- Closes the belt case behind a robot's elbow and carries the three wrist motors, 3.4 kg and 7 N m peak each.
- Datum (0, 0): the line of the drive shafts; x across, z up.
- Case rim, corners: (-59, -56), (30, -57), (172, 43), (172, 157), (-59, 157). 
- Rim threads M6: (-49, -45), (-49, 50), (-49, 145), (60, 146), (160, 145), (80, -3).
- Motor 1, on a spacer at (0, 0), drives the innermost shaft directly: spigot 70 mm, four M6 screws on a 90 mm circle at 45°.
- Motors 2 and 3, on slides: 100 mm straight up, and 150 mm out at 36°. They move 3 mm in and 2 mm out along those lines. Their pulleys, 68 mm across, go through.
- Each slide: four M6 on 40 (along its line) x 96 mm, centred 8 mm inward of the motor.
- Cable clamp: M6 at (58, 25) and (90, 25).
- 100 a year.

Everything lies in one plane, so this is a flat plate of 6061-T6, 10 mm thick. The laser cuts the outline and the large openings. The spigot seat and all holes are then milled in one set-up, because their places relative to each other set the belts' alignment.

Motor 1 drives the innermost shaft directly and has to be centred: its spacer sits in a 70 mm bore with a lead-in. That centres it on the plate only: the six case screws pass through 6.6 mm holes, and alone would let the plate sit 0.3 mm off the shafts' line. So two 4 mm dowels in the case's rim place the plate, one in a reamed hole at (-53, 0), the other in an upright slot at (-53, 133). With 0.02 mm for the holes' places in each of the two pieces and 0.01 mm of play, the plate is within 0.05 mm of its place at each dowel. If the two err in opposite directions, the plate turns by 0.1 mm in the 133 mm between them, and the bore, 53 mm to their side, rises or sinks by another 0.04 mm. So it lies within 0.05 mm of that line sideways and 0.09 mm in height. The case's designer is asked for two reamed 4 mm holes at these places, 8 mm deep, made in one set-up with the seat of the shafts' bearing. The dowels are 16 mm long, so they end 2 mm below the plate's outer face, clear of the spacer.

Motors 2 and 3 must move, so the plate does not centre them. Each has an opening 72 mm wide, lengthened by the 5 mm of travel. A pulley of 68 mm goes through with 2 mm all round, wherever the slide stands. The slides cover these openings.

The screws of motor 1 and of both slides go into threads right through the plate; 10 mm gives an M6 1.7 diameters. Between the first bore and the opening above it 26 mm of metal remains. The top edge stops at z 156, 1 mm below the top of the case.

The part in CadQuery (millimetres):

```python
"""Motor plate. x is the brief's x; y is its z, but counted from 35 below the drive shafts. The motors' side is z = 0, the case's z = 10."""

import math
import cadquery as cq

FORE_UP = 35
LEAD = 0.5  # lead-in chamfer
CLEAR = {3: 3.4, 4: 4.5, 5: 5.5, 6: 6.6, 8: 9, 10: 11, 12: 13.5, 16: 17.5}


def polar(r, angle):
    return r * math.cos(math.radians(angle)), r * math.sin(math.radians(angle))


def rect(u0, u1, v0, v1):
    return [(u0, v0), (u1, v0), (u1, v1), (u0, v1)]


LEAD_CLAMP_SPAN = 32
SMALL_SPIGOT, SMALL_PCD, SMALL_SCREW = 70, 90, 6
MOTOR_PLATE_T = 10
A4_CENTRES, A5_CENTRES, A5_LEAN = 100, 150, 36
WRIST_MOTORS = {"A4": (0, FORE_UP + A4_CENTRES), "A6": (0, FORE_UP),
                "A5": (polar(A5_CENTRES, A5_LEAN)[0], FORE_UP + polar(A5_CENTRES, A5_LEAN)[1])}
CASE = [(-59, -21), (0, -23), (30, -22), (172, 78), (172, 193.5), (0, 197), (-59, 195.5)]
FORE_TOP = 192
CASE_SCREWS = [(-49, -10), (-49, 85), (-49, 180), (60, 181), (160, 180), (80, 32)]
MOTOR_PLATE = [CASE[0], CASE[2], CASE[3], (CASE[3][0], FORE_TOP - 1), (CASE[0][0], FORE_TOP - 1)]
A3_CLAMP = (74, 60)
SLIDE_TRAVEL = (-3, 2)
SLIDES = {"A4": 90, "A5": A5_LEAN}
SLIDE_SCREWS = rect(-28, 12, -48, 48)
# Two dowels in the case's rim put the A6 spigot on the drive shafts' line
CASE_DOWELS = [(-53, FORE_UP + up) for up in (0, 133)]
DOWEL_HOLE, DOWEL_FLOAT = 4.02, 1.5  # for a dowel of 4; the second one's slot is this much longer than wide

plate = (
    cq.Workplane("XY")
    .polyline(MOTOR_PLATE).close()
    .extrude(MOTOR_PLATE_T)
    .edges("|Z").fillet(10)
)

# A6 spigot
plate = (
    plate.cut(
        cq.Workplane("XY", origin=(*WRIST_MOTORS["A6"], 0))
        .circle(SMALL_SPIGOT / 2)
        .extrude(MOTOR_PLATE_T)
    )
    .faces("<Z").edges(cq.selectors.RadiusNthSelector(-1)).chamfer(LEAD)
)

# motor screws
plate = plate.cut(
    cq.Workplane("XY", origin=(*WRIST_MOTORS["A6"], 0))
    .polarArray(SMALL_PCD / 2, 45, 360, 4)
    .circle(SMALL_SCREW / 2)
    .extrude(MOTOR_PLATE_T)
)

# lead clamp
plate = plate.cut(
    cq.Workplane("XY", origin=(*A3_CLAMP, 0))
    .pushPoints([(-LEAD_CLAMP_SPAN / 2, 0), (LEAD_CLAMP_SPAN / 2, 0)])
    .circle(6 / 2)
    .extrude(MOTOR_PLATE_T)
)

# pulley ways and slide screws
for axis, lean in SLIDES.items():
    slide = cq.Plane(origin=(*WRIST_MOTORS[axis], 0), xDir=(*polar(1, lean), 0), normal=(0, 0, 1))
    way = (
        cq.Workplane(slide)
        .center(sum(SLIDE_TRAVEL) / 2, 0)
        .slot2D(72 + SLIDE_TRAVEL[1] - SLIDE_TRAVEL[0], 72)
        .extrude(MOTOR_PLATE_T)
    )
    screws = cq.Workplane(slide).pushPoints(SLIDE_SCREWS).circle(6 / 2).extrude(MOTOR_PLATE_T)
    plate = plate.cut(way).cut(screws)

# screws
plate = plate.cut(cq.Workplane("XY").pushPoints(CASE_SCREWS).circle(CLEAR[6] / 2).extrude(MOTOR_PLATE_T))

# dowel and dowel slot
plate = plate.cut(cq.Workplane("XY").pushPoints(CASE_DOWELS[:1]).circle(DOWEL_HOLE / 2).extrude(MOTOR_PLATE_T))
plate = plate.cut(
    cq.Workplane("XY")
    .pushPoints(CASE_DOWELS[1:])
    .slot2D(DOWEL_HOLE + DOWEL_FLOAT, DOWEL_HOLE, 90)
    .extrude(MOTOR_PLATE_T)
)

result = plate
```
